Under a fan unit's inlet grille, whose 20 mm holes admit a finger, this part holds and screens the 230 V controls. Sizes in mm from the switch axis at the guard wall's inside; x toward the near corner, y inward.

- Fit between the grille, 22.7 above the axis, and the inlet ring, 20.6 below; side wall at x 42.2.
- Stay off the inlet's flare, radius 122 round (-137, 179).
- Meet M3 screws through the wall at x 24 and -67.
- Leave free the wall's window, x -60.5 to 17.5, 24 high, and an earth stud on the side wall at y 81, 9.5 below the axis.
- Carry a 68 x 54 x 1.6 board, underside 12.5 above the axis, with screws at (-27.5, 53.5) and (31.5, 53.5).
- Hold a capacitor, 47 x 34 x 20, by an ear 8.75 up.
- Admit wires from below; resist flame.
- 3,000 a year.

A finger comes from above, so the box hangs upside down: its closed floor lies under the grille and its open side faces the panel, where the wires enter. Flame-retardant ABS insulates the live parts and moulds them a shaped housing with walls mostly 2.5 mm thick.

In plan it is 116 mm wide at the guard's wall and narrows to a 42 mm tail for the capacitor. The slanted side keeps it about 13 mm outside the inlet's flare. At 40.5 mm deep it clears grille and ring.

Two posts, 5.1 mm high, set the board at the switch's height. A third, 8.75 mm high, meets the capacitor's ear.

The openings for the controls and the earth stud run out to the rim, with sides leaning 4 degrees, so the core forms them. Only the flat front with its two screw holes needs a slide. The other outer walls have 1 degree of draft, and inside corners are rounded.

CAD program (CadQuery, mm):

```python
"""Control box, drawn floor down, the other way up from its place under the grille.

z runs from the floor's outer face to the open side, and inward from the guard's wall is -y.
The switch axis is at x 0, z BOX_AXIS.
"""

import math

import cadquery as cq

T, BEND_R = 0.76, 1  # zinc-coated sheet, inner bend radius
M3_HOLE = 3.4
GUARD = 360
GUARD_H = 45
GUARD_EARTH = (98, 12)  # stud in the side wall next to the knob
CAP_T = 20
CAP_EAR_T = 2.5
KNOB_X = -137
CONTROL_Z = 21.5
BOX_SCREWS = (-161, -70)
PLATE_X = sum(BOX_SCREWS) / 2
SWITCH_AXIS = 12.5
BOX_PLAN = [(40, 0), (-76, 0), (-76, -44), (-2, -125), (-2, -170), (40, -170)]
BOX_H, BOX_WALL, BOX_DRAFT, BOX_R = 40.5, 2.5, 1, 1.5
BOX_WINDOW, STUD_WINDOW, WINDOW_SILL, SHUT_OFF = 78, 36, 5, 4  # SHUT_OFF: the lean of an opening's sides
BOX_AXIS = GUARD_H - T - BEND_R - CONTROL_Z
BOX_HOLES = [(KNOB_X - x, BOX_AXIS) for x in BOX_SCREWS]
BOARD_T = 1.6
BOARD_Z = BOX_AXIS - SWITCH_AXIS - BOARD_T
BOARD_SCREWS = [(-27.5, -53.5), (31.5, -53.5)]
CAP_SCREW, CAP_BOSS = (19, -162), (CAP_T - CAP_EAR_T) / 2  # the run capacitor lies in the box's tail


def rounded_plan(corners):
    """The outline of the box, rounded at the given corners."""
    wire = cq.Wire.makePolygon([cq.Vector(x, y, 0) for x, y in BOX_PLAN], close=True)
    vertices = [v for v in wire.Vertices() if (round(v.X), round(v.Y)) in corners]
    return wire.fillet2D(2 + BOX_WALL, vertices)


def flared(wire, z, angle):
    """A solid of the box's height that stands on the outline at z and widens upwards."""
    top = wire.offset2D(BOX_H * math.tan(math.radians(angle)), "intersection")[0]
    sections = [wire.translate(cq.Vector(0, 0, z)), top.translate(cq.Vector(0, 0, z + BOX_H))]
    return cq.Workplane(obj=cq.Solid.makeLoft(sections, True))


def cones(points, z, r1, r2, height):
    """Upright cones with their feet at z."""
    return cq.Workplane().newObject(
        [cq.Solid.makeCone(r1, r2, height, cq.Vector(x, y, z)) for x, y in points]
    )


def box_room():
    """The inside of the control box, with a window for the switch and the mains inlet and one for the earth stud."""
    # the inner corner at the tail gets its radius from the offset
    plan = rounded_plan([p for p in BOX_PLAN if p != (-2, -125)]).offset2D(-BOX_WALL)[0]
    room = flared(plan, BOX_WALL, BOX_DRAFT).faces("<Z").edges().fillet(BOX_R)
    window = cq.Workplane(origin=(KNOB_X - PLATE_X, 0, 0)).rect(BOX_WINDOW, 4 * BOX_WALL).val()
    stud_window = (
        cq.Workplane(origin=(BOX_PLAN[0][0], GUARD_EARTH[0] - GUARD / 2 + T, 0))
        .rect(4 * BOX_WALL, STUD_WINDOW)
        .val()
    )
    return room.union(flared(window, WINDOW_SILL, SHUT_OFF)).union(
        flared(stud_window, WINDOW_SILL, SHUT_OFF)
    )


box = (
    flared(rounded_plan(BOX_PLAN[2:]), 0, BOX_DRAFT)
    .cut(cq.Workplane("XZ").rect(400, 400).extrude(-10))  # the front lies flat on the guard's wall
    .faces("<Z")
    .edges("not >Y")
    .fillet(BOX_R + BOX_WALL)
    .cut(box_room())
    .cut(cq.Workplane("XZ").pushPoints(BOX_HOLES).circle(M3_HOLE / 2).extrude(BOX_WALL, both=True))
    .union(cones(BOARD_SCREWS, BOX_WALL, 2.6, 2.5, BOARD_Z - BOX_WALL))
    .cut(cones(BOARD_SCREWS, BOARD_Z - 5.8, 0.82, 0.88, 5.8))
    .union(cones([CAP_SCREW], BOX_WALL, 3.6, 3.5, CAP_BOSS))
    .cut(cones([CAP_SCREW], BOX_WALL, 1.33, 1.43, CAP_BOSS))
)

result = box
```
